- Body of a slim worm stage. Datum: output axis; z = 0 on its mounting plate, y toward the motor. A 2.5 mm lid closes it on that side; through it come M3 screws at (−5.75, 18), (17, 16), (17, −23), (1.5, −23.5) and 2.5 mm dowels at (18.7, 1), (2, −18.5). Its own M2.5 screws are at (9, −23.5), (17.8, 9); its boss for the inner bearing, 31 mm across, reaches in to z = 5.
- Outer bearing, 27 x 4 mm, and a 1 mm wave washer fill z = 15 to 20. A 23 mm hub passes outward; its flange turns from z = 21.3.
- Wheel: 28 mm across, at z = 10.5. Worm axis: x = −17.04.
- Worm carrier: 13 mm wide from y = −26.5, seated at z = 18.5; M2.5 screws at x = −21.04 and −13.04, 2.5 mm dowel between, y = −23.75.
- An M4 plunger in its own outside plate presses the worm along x at y = 0, with 17 N. The plate's M2 screws are at y = ±5.75, z = 10.5. In the same wall, an M3 grease plug at y = 0, z = 4.8; in the face at y = −29, two spare M2 threads at x = 8, z = 4.3 and 7.3.
- Sensor board at z = 14, 14 mm wide from y = 14.4, with room for its pins to z = 16 as far as y = 28.6: M2 at (1.2, 31.4), (8.8, 31.4). Motor cover: M2 at (1.5, 39.5), (12, 39.5). Cable clip: M4 at (0, 51).
- 0.8 N m; −40 to +30 °C.
- 3 a year.

Bearing and worm must keep their distance, so one solid block holds both. I mill it from 6061-T6, 51 x 50 mm without its tongue and 18.5 mm deep. The bearing seat, the carrier's seat and the lid face are all cut from the open side, in one clamping. Pocket corners have a 3.2 mm radius, for a 6 mm cutter.

The bearing seat is 27.015 mm. At −40 °C aluminium closes 0.018 mm more than the steel ring, so the ring is barely gripped. A 1 mm lip with a 25.2 mm bore backs the washer and lets the hub out.

The roof over the carrier is 2.5 mm thick and takes its screws from outside. The wall beside the worm is 3.8 mm, with a clearance hole for the plunger and threads for its plate. A tongue 4.8 mm thick, thinned to 2.8 mm at its root for the board's pins, runs down to y = 58 and carries board, clip and cover. Anodising protects the surface.

CAD program (CadQuery, mm):

```python
"""Elevation housing."""

import math
import cadquery as cq

PRESS = 0.02  # a pressed dowel's hole is reamed so much under size
SMALL_DOWEL = 2.5
LEAD_IN = 0.3
PITCH = {2: 0.4, 2.5: 0.45, 3: 0.5, 4: 0.7, 5: 0.8}
CORE = {2: 1.6, 2.5: 2.05, 3: 2.5, 4: 3.3, 5: 4.2}
CLEAR = {2: 2.2, 2.5: 2.7, 3: 3.4, 4: 4.5, 5: 5.5}
SINK = 2.24  # ISO 10642 head, in diameters
POCKET_R = 3.2  # corners of milled rooms


def row(count, pitch):
    return [(k - (count - 1) / 2) * pitch for k in range(count)]


MODULE = 0.6
WORM_PD = 7.6
HELIX = math.degrees(math.asin(MODULE / WORM_PD))  # 4.5 degrees: the worm holds its load unpowered
LEAD = math.pi * MODULE / math.cos(math.radians(HELIX))
EL_TEETH = 44
SMALL_B = 4
LUG_BACK = 1.5
NOTCH_W = 3.5
CARRIER_FOOT_L = 5.5
CARRIER_SCREWS_X = row(2, 8)
PLUNGER_D = 4
STAGE_LID_T = 2.5
BOARD_W = 14
BOARD_HOLES, BOARD_PAD_X = [(17, -3.8), (17, 3.8)], 14.2
CLIP_SCREW = 10


def pitch_radius(teeth):
    return teeth * LEAD / (2 * math.pi)


def centre_distance(teeth):
    return pitch_radius(teeth) + WORM_PD / 2


EL_H = 21
EL_X0 = -29
EL_X1 = 22
EL_Y0 = -29
EL_Y1 = 21
EL_CORNER = 1
EL_BEARING_OD = 27
EL_BEARING_B = 4
EL_LIP = 1
EL_LIP_D = 25.2
EL_SEAT_D = EL_BEARING_OD + 0.015  # play for the cold
EL_ROOM_D = 32
EL_WORM_X, EL_WORM_Z, EL_CEILING = -centre_distance(EL_TEETH), EL_H / 2, 18.5
EL_SPAN = 12
EL_DRIVE_ROOMS = [(-25.2, -15.5, -27, 30), (-25.2, -9, -27, -10.5), (-25.2, -9, 10.5, 30)]
EL_MESH_ROOM = (-25.2, -9, -14, 14)
EL_BOARD_X = 5
EL_BOARD_Y = 14.4
EL_BOARD_Z = 14
EL_PINS_Y = 15
EL_PINS_Z = 16
WAVE_H = 1
TONGUE_X0, TONGUE_X1, TONGUE_Y, TONGUE_TOP, CLIP_Y = -2.5, 16, 58, 18.8, 51
COVER_SCREWS = [(1.5, 39.5), (12, 39.5)]
COVER_ENTRY_X = 10
CLIP_PAD_X, CLIP_PAD_Y = -6.5, 44  # the tongue is wider round the clip's screw
PLUNGER_PLATE_SCREWS = [(y, EL_WORM_Z) for y in row(2, 11.5)]
GREASE_Z, SPARE_X, SPARE_Z = 4.8, 8, (4.3, 7.3)  # the grease plug in the face at x = -29, and two spare threads in the face at y = -29
EL_MOUNTS = [(-5.75, 18), (17, 16), (17, -23), (1.5, -23.5)]
EL_DOWELS = [(18.7, 1), (2, -18.5)]
EL_LID_SCREWS = [(9, -23.5), (17.8, 9)]


def level(z):
    return cq.Workplane("XY", origin=(0, 0, z))


def drilled(face, points, d, depth):
    """Holes that run from the face along its workplane's normal."""
    return face.pushPoints(points).circle(d / 2).extrude(depth)


def tapped(face, points, d, depth, run_out=2):
    """A thread, with the core hole so many pitches deeper."""
    core = drilled(face, points, CORE[d], depth + run_out * PITCH[d])
    return drilled(face, points, d, depth).union(core)


def block(x0, x1, y0, y1, z0, z1, radius=0):
    """A block by its faces, with its upright edges rounded."""
    body = level(z0).center((x0 + x1) / 2, (y0 + y1) / 2).rect(x1 - x0, y1 - y0).extrude(z1 - z0)
    return body.edges("|Z").fillet(radius) if radius else body


# The foot turns about a dowel to lay the worm into mesh, and is then screwed tight.
EL_CARRIER_Y = -EL_SPAN - SMALL_B - LUG_BACK - NOTCH_W - CARRIER_FOOT_L / 2
EL_CARRIER_SCREWS = [(EL_WORM_X + x, EL_CARRIER_Y) for x in CARRIER_SCREWS_X]
EL_CARRIER_PIVOT = [(EL_WORM_X, EL_CARRIER_Y)]
EL_BOARD_SCREWS = [(EL_BOARD_X + y, EL_BOARD_Y + x) for x, y in BOARD_HOLES]
EL_WALL = EL_DRIVE_ROOMS[0][0] - EL_X0
EL_CLIP_SCREW = [(COVER_ENTRY_X - CLIP_SCREW, CLIP_Y)]
EL_OUTER_Z = EL_H - EL_LIP - WAVE_H - EL_BEARING_B

housing = block(EL_X0, EL_X1, EL_Y0, EL_Y1, STAGE_LID_T, EL_H).edges("|Z and <Y").fillet(EL_CORNER)

# carries board, cable clip and motor cover
bends = [(TONGUE_X0, EL_Y1), (TONGUE_X1, EL_Y1), (TONGUE_X1, TONGUE_Y), (CLIP_PAD_X, TONGUE_Y), (TONGUE_X0, CLIP_PAD_Y)]
tongue = (
    level(EL_BOARD_Z)
    .polyline([
        (TONGUE_X0 - POCKET_R - 1, EL_Y1),
        (TONGUE_X0 - POCKET_R - 1, EL_Y1 - 1),
        (TONGUE_X1 + POCKET_R + 1, EL_Y1 - 1),
        (TONGUE_X1 + POCKET_R + 1, EL_Y1),
        (TONGUE_X1, EL_Y1),
        (TONGUE_X1, TONGUE_Y),
        (CLIP_PAD_X, TONGUE_Y),
        (CLIP_PAD_X, CLIP_PAD_Y + TONGUE_X0 - CLIP_PAD_X),
        (TONGUE_X0, CLIP_PAD_Y),
        (TONGUE_X0, EL_Y1),
    ])
    .close()
    .extrude(TONGUE_TOP - EL_BOARD_Z)
    .edges("|Z")
    .filter(lambda e: any(math.dist((e.Center().x, e.Center().y), p) < 1e-3 for p in bends))
    .fillet(POCKET_R)
)
housing = housing.union(tongue)

# room for the wheel and the board
board_x0, board_x1 = EL_BOARD_X - BOARD_W / 2 - 0.5, EL_BOARD_X + BOARD_W / 2 + 0.5
housing = (
    housing
    .cut(level(STAGE_LID_T).circle(EL_ROOM_D / 2).extrude(EL_OUTER_Z - STAGE_LID_T))
    .cut(block(*EL_MESH_ROOM, STAGE_LID_T, EL_OUTER_Z))
    .cut(block(board_x0, board_x1, 0, EL_Y1, STAGE_LID_T, EL_OUTER_Z))
)

# room for the board's pins
pins_y1 = EL_BOARD_Y + BOARD_PAD_X
housing = (
    housing
    .cut(block(board_x0, board_x1, EL_PINS_Y, pins_y1, STAGE_LID_T, EL_PINS_Z, POCKET_R))
    .cut(block(EL_X0, EL_X1, EL_Y1, pins_y1, STAGE_LID_T, EL_PINS_Z))
)

# room for the carrier
for edges in EL_DRIVE_ROOMS:
    housing = housing.cut(block(*edges, STAGE_LID_T, EL_CEILING, POCKET_R))

# the bearing's seat, with a lead-in at its mouth, and the lip above it
bearing_seat = (
    cq.Workplane("XZ")
    .polyline([
        (0, EL_OUTER_Z),
        (EL_SEAT_D / 2 + LEAD_IN, EL_OUTER_Z),
        (EL_SEAT_D / 2, EL_OUTER_Z + LEAD_IN),
        (EL_SEAT_D / 2, EL_H - EL_LIP),
        (EL_LIP_D / 2, EL_H - EL_LIP),
        (EL_LIP_D / 2, EL_H),
        (0, EL_H),
    ])
    .close()
    .revolve(360, (0, 0, 0), (0, 1, 0))
)
housing = housing.cut(bearing_seat)

bottom = level(STAGE_LID_T)
board_face = level(EL_BOARD_Z)
ceiling = level(EL_CEILING)
plunger_face = cq.Workplane("YZ", origin=(EL_X0, 0, 0))
spare_face = cq.Workplane("ZX", origin=(0, EL_Y0, 0))

housing = (
    housing
    .cut(tapped(bottom, EL_MOUNTS, 3, 8.5))
    .cut(tapped(bottom, EL_LID_SCREWS, 2.5, 6.5))
    .cut(drilled(bottom, EL_DOWELS, SMALL_DOWEL - PRESS, 5))
    .cut(drilled(board_face, EL_BOARD_SCREWS + COVER_SCREWS, 2, TONGUE_TOP - EL_BOARD_Z))
    .copyWorkplane(level(TONGUE_TOP))
    .pushPoints(EL_CLIP_SCREW)
    .cskHole(CLEAR[4], SINK * 4, 90, TONGUE_TOP - EL_BOARD_Z)
    .cut(drilled(ceiling, EL_CARRIER_SCREWS, CLEAR[2.5], EL_H - EL_CEILING))
    .cut(drilled(ceiling, EL_CARRIER_PIVOT, SMALL_DOWEL - PRESS, EL_H - EL_CEILING))
    .cut(drilled(plunger_face, [(0, EL_WORM_Z)], CLEAR[PLUNGER_D], EL_WALL))
    .cut(drilled(plunger_face, PLUNGER_PLATE_SCREWS, 2, EL_WALL))
    .cut(drilled(plunger_face, [(0, GREASE_Z)], 3, EL_WALL))
    .cut(tapped(spare_face, [(z, SPARE_X) for z in SPARE_Z], 2, 2.4))
)

result = housing
```
